On a cutting table's tool housing, one station holds a marking pen that an air cylinder pushes down. We need the body that joins pen, cylinder and housing, 40 a year. Heights are from the upper face of a retainer plate under the housing.

The housing starts at +0.4 mm and has a 58 mm bore up to a shoulder at +25 mm, with a 54 mm opening. The retainer plate has a 54 mm opening too, and should do the clamping. The cylinder's M22 x 1.5 nose is 20 mm long and its shoulder sits at +27 mm. The pen's holder is a 15.875 mm ground bar whose top rests at -5 mm and travels 25 mm down. It is screwed to the cylinder's 8 mm rod, and the pen's tip rests at -122 mm. An M5 blow nozzle points out at -38 mm, 30 degrees to the right of straight ahead. The cylinder pushes with 160 N.

Everything here shares one axis, so the body is turned from aluminium bar and anodised. A 57.95 mm flange, 25 mm long, reaches from the shoulder to the retainer. It stands 0.4 mm out of the housing, so the retainer clamps it by its rim. Above and below it the body is 49 mm, which passes both 54 mm openings.

The lower part reaches 45 mm down. With the pen extended, the holder's top is at -30 mm, so 15 mm still runs in the 16 mm bore; a body that ended at -30 mm would let it go. That is short guidance: with 0.125 mm of play, it alone would let the extended pen's tip, 102 mm below the body, swing 0.9 mm to either side. The cylinder's rod makes up for it. It is guided in the nose, at least 52 mm above the body's lower end, which leaves about 0.2 mm to either side at the tip, plus what the rod's own play adds.

The top is threaded M22 x 1.5, 23 mm deep for the 20 mm nose, so the cylinder seats on its shoulder. The 16.5 mm wall leaves room for the nozzle's blind M5 thread.

The model, in CadQuery:

```python
"""Pen barrel."""

import math
import cadquery as cq

LEAD_IN = 0.5
PLAY = 0.05
BEARING_6809_D = 58
TOOL_HOUSING_Z = 1130
SEAT_DEPTH = 25
COLLAR_D = 49
PULLEY_Z = 27
PEN_BARREL_L = 45
PEN_CYLINDER_NOSE, PEN_CYLINDER_NOSE_L = 22, 20  # ISO 6432
NOZZLE_WAY = cq.Vector(math.sin(math.radians(30)), -math.cos(math.radians(30)), 0)
NOZZLE_Z = 1092
M5_PITCH = 0.8

# stepped body, chamfered at both ends
bearing_seat = cq.Workplane("XY").circle((BEARING_6809_D - PLAY) / 2).extrude(SEAT_DEPTH)
barrel = (
    cq.Workplane("XY", origin=(0, 0, -PEN_BARREL_L))
    .circle(COLLAR_D / 2)
    .extrude(PEN_BARREL_L + PULLEY_Z)
    .faces("|Z")
    .edges()
    .chamfer(LEAD_IN)
    .union(bearing_seat)
)

# through bore with its lead-in
barrel = barrel.faces(">Z").workplane().hole(16)
barrel = barrel.faces("<Z").edges(cq.selectors.RadiusNthSelector(0)).chamfer(LEAD_IN)

# M22 x 1.5, ISO 6432
barrel = barrel.faces(">Z").workplane().hole(PEN_CYLINDER_NOSE, PEN_CYLINDER_NOSE_L + 3)
barrel = barrel.faces(">Z").workplane().hole(PEN_CYLINDER_NOSE - 1.5, PEN_CYLINDER_NOSE_L + 8)

# blind M5 thread, drilled three pitches deeper
nozzle = cq.Plane(
    origin=NOZZLE_WAY * (COLLAR_D / 2) + cq.Vector(0, 0, NOZZLE_Z - TOOL_HOUSING_Z),
    xDir=(0, 0, 1),
    normal=NOZZLE_WAY,
)
thread = cq.Workplane(nozzle).circle(5 / 2).extrude(-7)
tap_drill = cq.Workplane(nozzle).circle((5 - M5_PITCH) / 2).extrude(-(7 + 3 * M5_PITCH))
barrel = barrel.cut(thread).cut(tap_drill)

result = barrel
```
